- A housing for the battery and electronics on the back of a walking exoskeleton. 50 a year, used indoors.
- It stands on a flat metal plate 260 mm wide. A separate lid closes the rear.
- Datum: the plate's centreline and rear face; heights above the hip axis.
- Plate and lid each have four M4 screws, at ±115 mm, heights 110 and 385. The lid comes off for service.
- The contents reach 99 mm behind the plate; wires may go on into the lid.
- Two ribs, 12.7 mm thick and 26 mm deep, leave through the top at ±25 mm.
- Each side wall: M16 sockets at heights 160 and 132, 88 mm behind the plate.
- Wearer's right: a 22 mm stop button at height 364, 48 mm out, and a 19 mm power button at 364, 86 mm out. Left: an M16 charging socket at 364, 86 mm out.
- Height available: 100 to 450 mm.
- It must stand a hard slap on the stop button.

Plate and lid already close two sides, so the case is only a wall around the contents, open front and rear. At 50 a year a mould for a piece this large doesn't pay, and I print it from PETG filament.

It measures 250 × 295 mm and is 105 mm deep, which clears the 99 mm of contents. The walls are 2.4 mm, thin enough for panel nuts, except the one on the wearer's right, which is 5 mm, and the corners have a 16 mm radius so they don't catch on door frames.

A Ø13 post runs the full depth in each corner and merges with the walls. It stiffens the open frame and takes a threaded insert at each end, since screws cut straight into PETG would wear out when the lid is opened often. Two notches in the top wall, 13.7 mm wide and 27 mm deep, let the ribs out with 0.5 mm at each side. The holes for sockets and buttons are 0.3 mm over size.

The wall on the wearer's right is thicker because it must stand a hard slap on the stop button. I take the slap as 500 N, 21 mm from the upper post on a span of 275 mm between posts: that bends the wall with up to 9.7 N m. At 2.4 mm, the 63 mm of width left by the two holes would see about 160 MPa, where printed PETG bears some 45 MPa. At 5 mm, grown inward, it sees 37 MPa, and the panel nuts still reach. The upper post has no fillet against this wall, so that the stop button's nut can turn.

The model, in FreeCAD:

```python
"""Back case."""

import FreeCAD as App
import Part
from FreeCAD import Vector
from math import hypot

RIB_X = 25
RIB_T = 12.7
RIB_DEPTH = 26
BOX = (250, 295)
BOX_UP = 247.5
BOX_R = 16
BOX_DEPTH = 105
BOX_WALL, STOP_WALL, BOX_POST_IN = 2.4, 5, 10  # the stop button's wall must stand a slap
BOX_SOCKETS, STOP_AT, POWER_AT = [(160, 88), (132, 88)], (364, 48), (364, 86)  # up, and out from the plate
INSERT_HOLE = 5


def both(x, y=0):
    return [(-x, y), (x, y)]


def corners(width, height, about=(0, 0)):
    return [(about[0] + i * width / 2, about[1] + j * height / 2) for i in (-1, 1) for j in (-1, 1)]


BOX_POSTS = corners(BOX[0] - 2 * BOX_POST_IN, BOX[1] - 2 * BOX_POST_IN, (0, BOX_UP))


def rods(d, z0, z1, at, plane=App.Placement()):
    cylinders = []
    for x, y in at:
        cylinder = Part.makeCylinder(d / 2, z1 - z0, Vector(x, y, z0))
        cylinder.Placement = plane
        cylinders.append(cylinder)
    return cylinders


def slab(size, z0, z1, at=(0, 0), r=0):
    box = Part.makeBox(size[0], size[1], z1 - z0, Vector(at[0] - size[0] / 2, at[1] - size[1] / 2, z0))
    if r:
        upright = [e for e in box.Edges if e.BoundBox.XLength < 0.01 and e.BoundBox.YLength < 0.01]
        box = box.makeFillet(r, upright)
    return box


def side_wall(way):
    """The back case's wall on the wearer's right (1) or left (-1), from outside, as (up, out from the plate)."""
    turn = App.Rotation(Vector(0, 1, 0), Vector(0, 0, 1), Vector(1, 0, 0), "ZXY")
    return App.Placement(Vector(way * BOX[0] / 2, 0, 0), turn)


def make_back_case():
    """X is to the wearer's right, Y up, Z to the rear from the lumbar plate."""
    inside = (BOX[0] - 2 * BOX_WALL, BOX[1] - 2 * BOX_WALL)
    case = slab(BOX, 0, BOX_DEPTH, (0, BOX_UP), BOX_R)

    room = slab(inside, 0, BOX_DEPTH, (0, BOX_UP), BOX_R - BOX_WALL)
    # the stop button's wall grows inward
    room = room.cut(slab((STOP_WALL, BOX[1]), 0, BOX_DEPTH, ((BOX[0] - STOP_WALL) / 2, BOX_UP)))
    room = room.cut(rods(13, 0, BOX_DEPTH, BOX_POSTS)).removeSplitter()
    meets = []
    for e in room.Edges:
        if e.BoundBox.XLength > 0.01 or e.BoundBox.YLength > 0.01:
            continue
        c = e.CenterOfMass
        if any(abs(hypot(c.x - x, c.y - y) - 6.5) < 0.01 and abs(c.y - y) > 0.01 for x, y in BOX_POSTS):
            if c.x < BOX_POSTS[-1][0] or c.y < BOX_UP:  # none where the stop button's nut turns
                meets.append(e)
    room = room.makeFillet(1.5, meets)
    case = case.cut(room)

    holes = rods(INSERT_HOLE, 0, 10, BOX_POSTS)
    holes += rods(INSERT_HOLE, BOX_DEPTH - 10, BOX_DEPTH, BOX_POSTS)
    holes += [slab((RIB_T + 1, 10), 0, RIB_DEPTH + 1, at) for at in both(RIB_X, BOX_UP + BOX[1] / 2)]
    for way in (1, -1):
        holes += rods(16.3, -6, 6, BOX_SOCKETS, side_wall(way))
    holes += rods(22.3, -6, 6, [STOP_AT], side_wall(1))
    holes += rods(19.3, -6, 6, [POWER_AT], side_wall(1))
    holes += rods(16.3, -4, 4, [POWER_AT], side_wall(-1))  # charging socket
    return case.cut(holes).removeSplitter()


result = make_back_case()
Part.show(result)
```
